Cartons and folders get pushed against the back of our centrifuge and can cover its air vents. We want a small part on the stainless back plate, just above the middle vents, that holds such things off. Loads are hand pushes only.

Datum: the rotor axis for x, the bench for height.

- Back plate: flat, with vents up to 244.5 mm high between the hinges.
- Deck flange behind the plate: M4 threads at x ±43, ±129 and ±215 mm, 260 mm up.
- Hinge heels: come down to 272 mm when the lid opens, and stand 15 mm out from the plate when it is shut. Don't project beyond them.
- Sideways, other screws and vents leave x −249 to 249 mm.

The back gets wiped with water and ethanol, and the part is in plain view. One per machine, 2,500 a year.

The rail must stand off a flat plate in the strip between the vents and the hinge heels. An L-section does this with one bend: the upright leg is screwed to the plate and the lip points backward.

It is 464 mm long, from 1.5 mm 304 stainless, laser-cut, deburred on all edges, bent and brushed. It can be wiped and needs no paint that cartons would rub off. The lip's two free corners stand 10 mm out from the plate, where square corners and a raw laser-cut edge can cut the hand that wipes. So these two corners are rounded to 3 mm, and the deburring leaves no sharp edge.

The lip is 10 mm deep, so it stays 5 mm inside the line of the hinge heels. It sits at the bottom of the section, with its underside at 245 mm, just above the vents. A push meets the lip edge-on and goes through the bend into the plate, so thin sheet is stiff enough.

The upright leg ends at 267 mm, which leaves 5 mm below the heels of the open lid. Six 4.5 mm holes match the deck's threads, so the same screws clamp rail and back plate to the deck.

The model, in OpenSCAD:

```openscad
// Spacer rail. All edges are deburred.

$fn = 96;
eps = 0.01;

CASE_BACK = 297.5;
SKIN = 1.5;
RAIL_X = 232;
RAIL_Z0 = 245;
RAIL_Z1 = 267;
RAIL_LIP = 10;
LIP_CORNER = 3;
RAIL_SCREWS = [for (x = [43, 129, 215], side = [-1, 1]) [side * x, 260]];

y = CASE_BACK + SKIN;
z = RAIL_Z0 + 2 * SKIN;

// Points on an arc of radius r about c, from angle a0 to a1.
function arc(c, r, a0, a1, n = $fn / 4) =
    [for (i = [0 : n]) let (a = a0 + (a1 - a0) * i / n) c + r * [cos(a), sin(a)]];

// The sheet's section in y and z: the upright web, a right-angled bend of inside radius SKIN and its leg.
module section() {
    bend = [y + 2 * SKIN, z];
    polygon(concat(
        [[y, RAIL_Z1]],
        arc(bend, 2 * SKIN, 180, 270),
        [[y + RAIL_LIP, RAIL_Z0], [y + RAIL_LIP, RAIL_Z0 + SKIN]],
        arc(bend, SKIN, 270, 180),
        [[y + SKIN, RAIL_Z1]]
    ));
}

module rail() {
    difference() {
        translate([-RAIL_X, 0, 0])
            rotate([90, 0, 90])
                linear_extrude(2 * RAIL_X)
                    section();

        for (p = RAIL_SCREWS)
            translate([p[0], y - eps, p[1]])
                rotate([-90, 0, 0])
                    cylinder(d = 4.5, h = SKIN + 2 * eps);

        // The lip's free corners are rounded, for the hand that wipes.
        for (side = [-1, 1])
            translate([side * (RAIL_X - LIP_CORNER), y + RAIL_LIP - LIP_CORNER, RAIL_Z0 - eps])
                linear_extrude(SKIN + 2 * eps)
                    difference() {
                        rotate(side > 0 ? 0 : 90)
                            square(LIP_CORNER + eps);
                        circle(r = LIP_CORNER);
                    }
    }
}

rail();
```
